- Inside a laser marker's hollow column, a hand-cranked screw raises an arm that slides on the column's front. This part joins the screw's nut to the arm.
- Datum: the screw's axis, at the seat of the nut's flange, which lies below.
- Bronze nut: body 28 mm in diameter and 32 high; flange screws M5, four on a 38 mm circle at 45°.
- Column: a slot 18 mm wide, from 46 to 70 mm ahead of the axis, lined on both sides with 2.5 mm felt that should wipe against the part.
- Arm: its flat back is 96 mm ahead of the axis; two M6 screws enter at heights 9 and 25.
- A 4 mm oil tube comes from the arm and must feed the nut.
- Load: 160 N down; travel 500 mm.
- 150 a year, in dusty air.

The part has to be wide round the nut and thin through the slot, so I mill it from 6061 as a block with a tongue.

The felts leave 13 mm between them. A tongue 14 mm thick squeezes each by 0.5 mm, so they wipe its flanks. They don't keep dust out of the column: above and below the tongue the 13 mm between them stays open, so the screw and the top of its nut need regular cleaning. The tongue is 40 mm high: 160 N at its tip, 74 mm from the root, is 12 N m, and bends it to about 4 MPa. Its tip has the two M6 threads, 13 deep. A 7 mm radius joins it to the body, which is 52 wide.

The bore of 28.1 mm, the flange's threads and the face that the flange bears on are cut in one clamping. The bore has 0.1 mm of play, so it is this face that makes the nut sit square. The block stands 8 mm taller than the nut's body. That leaves a well over the nut, where oil collects and runs down to the thread.

A groove 5 × 5 along the top of the tongue takes the oil tube through the slot to this well, clear of the felts.

The model, in CadQuery:

```python
"""Z nut block."""

import math
import cadquery as cq


def polar(radius, *angles):
    return [(radius * math.cos(math.radians(a)), radius * math.sin(math.radians(a))) for a in angles]


PITCH = {3: 0.5, 4: 0.7, 5: 0.8, 6: 1, 8: 1.25, 10: 1.5, 12: 1.75}
LEAD_IN = 0.5
BLOCK_H = 28
SEAT_DEEP = 2
NUT_D = 28
NUT_HOLES = polar(19, 45, 135, 225, 315)
NUT_BLOCK_W = 52
NUT_BLOCK_L = 40
COLUMN_Y = 785
COLUMN_W = 160
HALF = COLUMN_W / 2
Z_SCREW_Y = -10
CARRIAGE_Y = COLUMN_Y - HALF + SEAT_DEEP - BLOCK_H
TONGUE_W, TONGUE_SCREWS, OIL_GROOVE = 14, [(0, z) for z in (9, 25)], 5


def tap(body, plane, points, m, depth):
    """A blind thread; its core goes three pitches deeper."""
    core = round(m - PITCH[m] + 0.01, 1)
    for d, deep in ((m, depth), (core, depth + 3 * PITCH[m])):
        body = body.cut(cq.Workplane(plane).pushPoints(points).circle(d / 2).extrude(-deep))
    return body


w, blade, tip = NUT_BLOCK_W / 2, TONGUE_W / 2, CARRIAGE_Y - COLUMN_Y - Z_SCREW_Y
half = [(blade, tip), (blade, -22), (w, -22), (w, 20)]
bottom = cq.Plane(origin=(0, 0, 0), xDir=(1, 0, 0), normal=(0, 0, -1))
front = cq.Plane(origin=(0, tip, 0), xDir=(1, 0, 0), normal=(0, -1, 0))

part = (
    cq.Workplane("XY")
    .polyline(half + [(-x, y) for x, y in half[::-1]])
    .close()
    .extrude(NUT_BLOCK_L)
    .edges("|Z and (<X or >X)")
    .fillet(4)
    .edges(cq.selectors.BoxSelector((-blade - 1, -23, 1), (blade + 1, -21, NUT_BLOCK_L - 1)))
    .fillet(7)
)

# nut seat
part = part.copyWorkplane(cq.Workplane(bottom)).cskHole(NUT_D + 0.1, NUT_D + 0.1 + 2 * LEAD_IN, 90)
part = tap(part, bottom, NUT_HOLES, 5, 12)

# the oil line lies in it, and ends in the well over the nut
part = part.cut(
    cq.Workplane("XY", origin=(0, tip / 2, NUT_BLOCK_L - OIL_GROOVE))
    .rect(OIL_GROOVE, -tip)
    .extrude(OIL_GROOVE)
)
part = tap(part, front, TONGUE_SCREWS, 6, 13)

result = part
```
